We need the piece that keeps two outer bearing rings apart on a gear shaper's small crankshaft. Both are 30 x 62 x 16 mm angular contact bearings in one 62 mm housing bore. Measured from the housing's shoulder, the first fills 0 to 16 mm and the second 42 to 58 mm. The shoulder has a 54 mm bore.

A cap with four M6 screws presses on the second outer ring, with up to about 40 kN, and your piece passes that force on to the first. A 38 mm ring of the same length as the gap turns inside it with the shaft, at up to 800 rpm. The bearings are sealed and greased. It must slide in by hand. We build 24 machines a year.

The gap is 42 - 16 = 26 mm, so that is the length. It must match the ring on the shaft, because any difference would change the bearings' preload.

The outside is 61.8 mm, which leaves 0.1 mm all round in the housing and lets it slide in. I make the bore 54 mm, like the housing's shoulder, so the first outer ring is backed over nearly the same width on both faces. The turning ring inside keeps 8 mm of air.

Chamfers of 0.5 mm keep burrs off the bearing faces. They leave π/4 x (60.8² - 55²) = 527 mm² at each end, so 40 kN gives 76 N/mm². Plain C45 carries that without hardening. It is turned from tube, which wastes little metal, and parted off 0.2 mm too long. Parting off leaves the length some hundredths of a millimetre out, enough to leave the bearings loose or overload them. So it is then ground side by side with the ring for the shaft, first on one end face and then, with both turned over, on the other, until the two are parallel and equally long within 0.002 mm. The two rings stay together as a pair.

The part in CadQuery (millimetres):

```python
"""Outer spacer, from z = -111 to -85.

z runs along the shaft toward the housing's shoulder, which is at z = -69. Each bearing starts at its CRANK_BEARING_X and runs 16 mm toward +z.
"""

import cadquery as cq

THRUST_BEARING, THRUST_SHOULDER = (30, 62, 16), 54
CRANK_BEARING_X = (-85, -127)

start = CRANK_BEARING_X[1] + THRUST_BEARING[2]

spacer = (
    cq.Workplane("XY", origin=(0, 0, start))
    .circle((THRUST_BEARING[1] - 0.2) / 2)
    .circle(THRUST_SHOULDER / 2)
    .extrude(CRANK_BEARING_X[0] - start)
    .edges("%CIRCLE")
    .chamfer(0.5)
)

result = spacer
```
